- Joins a vacuum gripper's stem to a robot's tool face, and comes off when the gripper is changed.
- Datum: the centre of the tool face, which follows ISO 9409-1-50-4-M6. It has four M6 threads, 9.5 mm deep, on a 50 mm circle at 45°; a recess 31.5 mm H7, 6.5 mm deep; a 6 mm dowel hole 25 mm from the centre at 0°; and a 63 mm outside register.
- The stem is a 6061 aluminium tube, 28 mm outside with a 3 mm wall, square to the face. It is joined for good.
- The driver comes from the gripper's end, parallel to the stem. M6 cap heads are 10 mm across.
- Load: up to 28 N m of bending, the wrist gear's peak.
- 300 a year.

The recess must centre the gripper and the stem must stand square to the face, so I turn the part from 6061, which also welds to the stem. A 31.46 mm spigot enters the recess by 5.5 mm. It stops 1 mm short of the floor, so the flat flange does the seating.

The flange is 63 mm across, like the register, and 8 mm thick where the screws clamp. M6 x 16 screws then reach 8 mm into the threads. From there a cone runs from 36 down to 28 mm. At its root it stays 2 mm clear of the screw heads.

The stem is welded on 28 mm from the face, which keeps the heat away from the spigot. A 21.7 mm plug, 6 mm long, centres the tube for welding. There the tube sees 28,000 / 1,334 = 21 MPa, which even weld-softened 6061 bears. A reamed 6 mm hole takes the dowel, and a 12 mm bore saves weight at the wrist.

The part in CadQuery (millimetres):

```python
"""Tool adapter."""

import cadquery as cq

FIT = 0.04  # play of a spigot, off its diameter
LEAD = 0.5  # lead-in chamfers
REGISTER_D = 63
RECESS_D = 31.5
RECESS_L = 6.5
TOOL_PCD = 50
TOOL_DOWEL = 6
ADAPTER_T, STEM_D, STEM_WALL = 10, 28, 3
CLEAR = {2: 2.4, 3: 3.4, 4: 4.5, 5: 5.5, 6: 6.6, 8: 9}

# (radius, height) corners beside the z axis
ADAPTER = [
    (6, 1 - RECESS_L),
    ((RECESS_D - FIT) / 2, 1 - RECESS_L),
    ((RECESS_D - FIT) / 2, 0),
    (REGISTER_D / 2, 0),
    (REGISTER_D / 2, ADAPTER_T - 2),
    (STEM_D / 2 + 4, ADAPTER_T - 2),
    (STEM_D / 2, ADAPTER_T + 18),
    (STEM_D / 2 - STEM_WALL - 0.15, ADAPTER_T + 18),
    (STEM_D / 2 - STEM_WALL - 0.15, ADAPTER_T + 24),
    (6, ADAPTER_T + 24),
]

widest = cq.selectors.RadiusNthSelector(-1)

piece = (
    cq.Workplane("XZ")
    .polyline(ADAPTER)
    .close()
    .revolve(360, (0, 0, 0), (0, 1, 0))
    .faces("<Z")
    .edges()
    .chamfer(LEAD)
    .faces(">Z")
    .edges(widest)
    .chamfer(LEAD)
    .edges(widest)
    .edges("<Z")
    .chamfer(LEAD)
    .edges(widest)
    .edges(">Z")
    .chamfer(1)
)

# ISO 9409-1-50-4-M6
bolts = (
    cq.Workplane("XY")
    .polarArray(TOOL_PCD / 2, 45, 360, 4)
    .circle(CLEAR[6] / 2)
    .extrude(ADAPTER_T - 2)
)
dowel = (
    cq.Workplane("XY")
    .center(TOOL_PCD / 2, 0)
    .circle(TOOL_DOWEL / 2)
    .extrude(ADAPTER_T - 2)
)

result = piece.cut(bolts).cut(dowel)
```
